Palm-side half of a toy robot's left forearm, which is set by hand and stays put. Datum: elbow axis and the forearm's middle plane, mm.
- Back half: meets it on the elbow axis. Its outline there is 27 wide, ending in knuckles 38 from the axis. Its 4.6 mm screw bosses end 1 mm inside the palm, 6.4 behind the axis and 14 ahead.
- Elbow peg: 10 mm, entering from the outer side as far as 8.9 from the middle plane, with a 1.5 mm O-ring at 11.1.
- On the peg's end a fixed lug, radius 9.8, lies 4.3 to 7.1 from the middle plane. It spans 140 degrees, its end faces 2 mm off centre. Swing: 220 degrees.
- Sideways, the forearm runs between the lug's 13 mm disc, which ends 8.9 from the middle plane, and a 20 mm thrust ring on the upper arm, 13.9 out.
- A striking pad, 22.6 x 18, is held at the rear between the halves.
- Room: the other fist begins beyond 17.6 inward; tyres lie 29.5 below the axis when folded 44 degrees down.
- 18 N at the knuckles, 54 N in a crash. 100,000 a year.

Split on the elbow's axis, the forearm simply closes round its peg, ring and pad. This half therefore carries half of each seat, and the stop for the swing.

- The journal is 10.2 mm for the peg. Its groove, 12.36 across, squeezes the O-ring by 0.32, and that friction holds the pose.
- The stop is a block 4 mm wide that ends 6.8 from the axis. Either end of the lug meets it flat. At 18 N the lug presses with 18 x 38 / 8.2 = 83 N on 2.8 x 2.8 mm, about 11 MPa. A crash triples that to 32 MPa, and bends the stop's root about as hard. ABS, which yields near 40 MPa, bears both, the crash with little to spare.
- Two screws enter from the palm, out of sight, through wells that also nest the back half's bosses.
- Ribs behind the pad take its blows.
- The palm tapers towards the knuckles, which keeps it 2 mm over the tyres when folded. The inner hub ends 15.6 from the middle plane, 2 short of its limit.

It is moulded in ABS with 1.5 mm walls. Solid, the journal's block and the stop would be about 4 mm thick, and the palm would sink there and cool slowly, so both are cored from the outside. Under the groove lies a pocket 12 x 1.7 mm, centred 11.3 from the middle plane, with its floor curved 7.7 from the axis; it leaves walls of about 1.5 mm. In the stop lies a slot 1.2 x 3.5 mm that ends 9.6 from the axis, just beyond the lug's reach, and costs the stop's root under 2% of its bending strength. The stop's end stays solid where the lug presses, 2.8 mm deep, so it still cools more slowly than the walls.

CAD program (FreeCAD, mm):

```python
"""Left fist palm. Origin on the elbow's axis in the forearm's middle plane; x toward the knuckles, y inward, z toward the back half, so that the palm lies below.
It is drawn as the right one, with y outward, and mirrored at the end."""

import math
import FreeCAD as App
import Part
from FreeCAD import Vector

WALL = 1.5
DRAFT = 0.6
CLEAR_D, WELL_D, BOSS_D = 2.4, 4.8, 4.6  # tapping screws ST2.2
NEST = 1  # how deep a boss sits in the post that it is screwed to
RUN = 0.2
PIVOT_D, JOURNAL_FACE, JOURNAL_WALL = 10, 26.7, 1.4
CORD, CORD_X, CORD_SQUEEZE, CORD_SEAT_W = 1.5, 28.7, 0.32, 1.9  # the O-ring, squeezed by a fifth: about 100 N mm of friction
ELBOW_ROOT = 31.5
THRUST_RING_D = 20
RETAINER_R = 6.5
RETAINER_T = 4.6
STOP_HALF = 2
FIST_X = 17.6  # from the robot's middle to the forearm's; JOURNAL_FACE, CORD_X and ELBOW_ROOT also start at the robot's middle
FIST_BODY = [(-14, 13.6, 11.7, 10.3, 8), (0, 13.6, 11.7, 10.1, 7.8), (14, 10.8, 10, 6.4, 4.8),
             (30.5, 10.1, 8, 5.8, 4), (34, 9, 4.6, 4.8, 2)]
FIST_REAR, FIST_ROUND, FIST_EDGE = -13.4, 1.1, 1  # the face round the pad; how far the long edges are rounded off; the radius round that face
FIST_HUBS, FIST_PIN = [(10, 14.7), (7, 15.6)], (-11.2, 1.5)  # radius and reach; x and radius. 4 mm part the two fists
KNUCKLES, KNUCKLE_L, KNUCKLE_D, KNUCKLE_H, KNUCKLE_ROUND = [(31.8, -5.2), (32.7, 0), (31.8, 5.2)], 4, 6.4, 3, 2.5
FIST_SCREWS, FIST_SEAT = [(-6.4, 0), (14, 0)], -2.5  # both from the palm
PALM_CORES = [(12, 1.7, 11.3, 7.7), (1.2, 3.5, 7.15, 9.6)]  # under the O-ring's groove, and in the stop: size along x and y, middle, the floor's radius about the elbow's axis
PAD = (22.6, 18, 5.5)
PAD_X = FIST_REAR + WALL + 0.5

ORIGIN, Y, Z = Vector(0, 0, 0), Vector(0, 1, 0), Vector(0, 0, 1)


def post(d, root, tip, draft=DRAFT):
    """A round boss or core pin along z, d across at its tip and wider toward its root."""
    height, foot = abs(tip - root), Vector(0, 0, min(root, tip))
    if not draft:
        return Part.makeCylinder(d / 2, height, foot)
    wide = d / 2 + height * math.tan(math.radians(draft))
    if tip > root:
        return Part.makeCone(wide, d / 2, height, foot)
    return Part.makeCone(d / 2, wide, height, foot)


def hole(d, a, b):
    """A parallel hole along z."""
    return post(d, a, b, 0)


def closed_solid(faces):
    skin = Part.makeCompound(faces)
    skin.sewShape()
    return Part.makeSolid(skin)


def block(x0, x1, y0, y1, root, tip, draft=DRAFT):
    """A rib or pocket with these sizes at its root."""
    t = abs(tip - root) * math.tan(math.radians(draft))
    a = [Vector(x0, y0, root), Vector(x1, y0, root), Vector(x1, y1, root), Vector(x0, y1, root)]
    b = [Vector(x0 + t, y0 + t, tip), Vector(x1 - t, y0 + t, tip), Vector(x1 - t, y1 - t, tip), Vector(x0 + t, y1 - t, tip)]
    outlines = [a, b] + [[a[k - 1], a[k], b[k], b[k - 1]] for k in range(4)]
    return closed_solid([Part.Face(Part.makePolygon(points + points[:1])) for points in outlines])


def rod(d, start, end):
    way = Vector(*end) - Vector(*start)
    return Part.makeCylinder(d / 2, way.Length, Vector(*start), way)


def screw_well(seat, way):
    """The hole for a screw, whose head bears at level seat and which points along way; and the nest for the boss beyond."""
    return [hole(CLEAR_D, seat - way, seat + way * (WALL + 0.5)),
            hole(BOSS_D + 0.2, seat + way * WALL, seat + way * (WALL + NEST + 0.5))]


def bezier_edge(poles):
    curve = Part.BezierCurve()
    curve.setPoles(list(poles))
    return curve.toShape()


def bezier_face(poles):
    surface = Part.BezierSurface()
    surface.increase(len(poles) - 1, len(poles[0]) - 1)
    for i, row in enumerate(poles, 1):
        for j, pole in enumerate(row, 1):
            surface.setPole(i, j, pole)
    return surface.toShape()


def blended(stretches, setback):
    """A solid along stretches of polygonal sections: two sections give a straight stretch, four a smooth blend from the first to the last.
    Its long edges are rounded off by setback, but for those along each section's closing side."""
    def spans(corners):
        found, start = [], corners[0]
        for a, b, c in zip(corners, corners[1:], corners[2:]):
            bend = [b + (a - b).normalize() * setback, b, b + (c - b).normalize() * setback]
            found += [[start, bend[0]], bend]
            start = bend[2]
        return found + [[start, corners[-1]]]

    sides = [bezier_face(poles) for stretch in stretches for poles in zip(*map(spans, stretch))]
    first, last = stretches[0][0], stretches[-1][-1]
    caps = [Part.Face(Part.Wire([bezier_edge(span) for span in spans(section) + [[section[-1], section[0]]]])) for section in (first, last)]
    closing = [bezier_edge([section[0] for section in stretch]) for stretch in stretches]
    closing.append(bezier_edge([last[0], last[-1]]))
    closing += [bezier_edge([section[-1] for section in stretch]) for stretch in reversed(stretches)]
    closing.append(bezier_edge([first[-1], first[0]]))
    return closed_solid(sides + caps + [Part.Face(Part.Wire(closing))])


def fist_section(depth, x, half, top, flat, side):
    """Half a section of the forearm, depth inside its skin: drafted sides, two broad chamfers and a flat top."""
    half, flat, side = half - depth, flat - 0.4 * depth, side - 0.4 * depth
    right = [(half, 0), (half - 0.03 * side, side), (flat, top - depth)]
    return [Vector(x, y, z) for y, z in right + [(-y, z) for y, z in right[::-1]]]


def make_knuckle(depth):
    height, r = KNUCKLE_H - depth, KNUCKLE_D / 2 - depth
    tip, end = r - height * math.tan(math.radians(2)), KNUCKLE_L / 2
    half_cone = Part.makeCone(r, tip, height, ORIGIN, Z, 180)
    outline = [Vector(-end, -r, 0), Vector(-end, r, 0), Vector(-end, tip, height), Vector(-end, -tip, height), Vector(-end, -r, 0)]
    middle = Part.Face(Part.makePolygon(outline)).extrude(Vector(KNUCKLE_L, 0, 0))
    knuckle = middle.fuse([half_cone.rotated(ORIGIN, Z, -90).translated(Vector(end, 0, 0)),
                           half_cone.rotated(ORIGIN, Z, 90).translated(Vector(-end, 0, 0))]).removeSplitter()
    return knuckle.makeFillet(KNUCKLE_ROUND - depth, [e for e in knuckle.Edges if e.CenterOfMass.z > height - 1e-4])


def forearm(depth=0):
    """The palm of the right forearm as one solid: a block that blends into a taper, its knuckles, and the hubs on its sides."""
    rear, shoulder, wrist, hand, tip = [fist_section(depth, *row) for row in FIST_BODY]
    hand, tip = [[p - Vector(back * depth + lean * p.z, 0, 0) for p in section] for section, back, lean in ((hand, 0.3, 0), (tip, 1, 0.05))]
    reach = (wrist[0].x - shoulder[0].x) / 3
    leave, arrive = [[p + (p - q) * (reach / abs(p.x - q.x)) for p, q in zip(end, other)] for end, other in ((shoulder, rear), (wrist, hand))]

    body = blended([[rear, shoulder], [shoulder, leave, arrive, wrist], [wrist, hand], [hand, tip]], FIST_ROUND - 0.4 * depth)
    body = body.common(block(FIST_REAR + depth, 50, -20, 20, -1, 20, 1))
    if not depth:
        rear_face = min(body.Faces, key=lambda f: f.CenterOfMass.x)
        body = body.makeFillet(FIST_EDGE, [e for e in rear_face.Edges if e.CenterOfMass.z > 1])
    knuckle = make_knuckle(depth)
    body = body.fuse([knuckle.translated(Vector(x, y, 0)) for x, y in KNUCKLES])
    for r, inward in FIST_HUBS:  # the larger one also runs against the upper arm's thrust ring
        outward = ELBOW_ROOT - FIST_X - 0.05 if r == THRUST_RING_D / 2 else 0
        hub = rod(2 * (r - depth), (0, -20, 0), (0, 20, 0)).common(block(-20, 20, depth - inward, outward - 1.4 * depth, 0, 20, 1))
        body = body.fuse(hub)
    return body.removeSplitter().mirror(ORIGIN, Z)


def cord_seat(d):
    """The diameter of the groove for the O-ring on a peg of diameter d."""
    return d + 2 * (CORD - CORD_SQUEEZE)


def pivot_bore(d):
    """The seat of a peg and of its O-ring."""
    return [rod(size, (0, a - FIST_X, 0), (0, b - FIST_X, 0))
            for size, a, b in ((d + RUN, JOURNAL_FACE - 1, ELBOW_ROOT + 1), (cord_seat(d), CORD_X - CORD_SEAT_W / 2, CORD_X + CORD_SEAT_W / 2))]


def pad_seat(play):
    width, height = PAD[0] + 2 * play, PAD[1] + 2 * play
    seat = Part.makeBox(5, width, height, Vector(PAD_X - 4, -width / 2, -height / 2))
    return seat.makeFillet(PAD[2] + play, [e for e in seat.Edges if e.BoundBox.XLength > 4])


def fist_half():
    face, half = JOURNAL_FACE - FIST_X, cord_seat(PIVOT_D) / 2 + JOURNAL_WALL

    # journal, stop, the ribs behind the pad and the screws' posts
    inside = [block(-half, half, face - 0.15, 16, -13, 0),
              block(-STOP_HALF, STOP_HALF, face - RETAINER_T - 0.5, face + 1, -13, -RETAINER_R - 0.3)]
    for edge in (-1, 1):
        inside.append(block(PAD_X + 1.05, PAD_X + 2.3, *sorted((edge * (PAD[0] / 2 - WALL), edge * 16)), -13, 0))
    for x, y in FIST_SCREWS:
        inside.append(post(WELL_D + 2.2, -13, 0).translated(Vector(x, y, 0)))
    inside = inside[0].fuse(inside[1:]).common(forearm(WALL / 2))

    pin = rod(2 * FIST_PIN[1], (FIST_PIN[0], -13, 0), (FIST_PIN[0], -FIST_HUBS[-1][1], 0))
    fist = forearm().fuse(pin.common(block(-20, 20, -30, 0, 0, -20)))
    fist = fist.cut(forearm(WALL))
    fist = fist.cut(pad_seat(0.1))
    fist = fist.fuse(inside).removeSplitter()
    for bore in pivot_bore(PIVOT_D):
        fist = fist.cut(bore)
    # cored from outside, so that the palm doesn't sink at journal and stop
    for length, width, y, floor in PALM_CORES:
        core = block(-length / 2, length / 2, y - width / 2, y + width / 2, -13, 0)
        fist = fist.cut(core.cut(rod(2 * floor, (0, 0, 0), (0, 20, 0))))
    for x, y in FIST_SCREWS:
        for tool in [post(WELL_D - 0.3, -14, FIST_SEAT)] + screw_well(FIST_SEAT, 1):
            fist = fist.cut(tool.translated(Vector(x, y, 0)))
    return fist.removeSplitter()


result = fist_half().mirror(ORIGIN, Y)
Part.show(result)
```
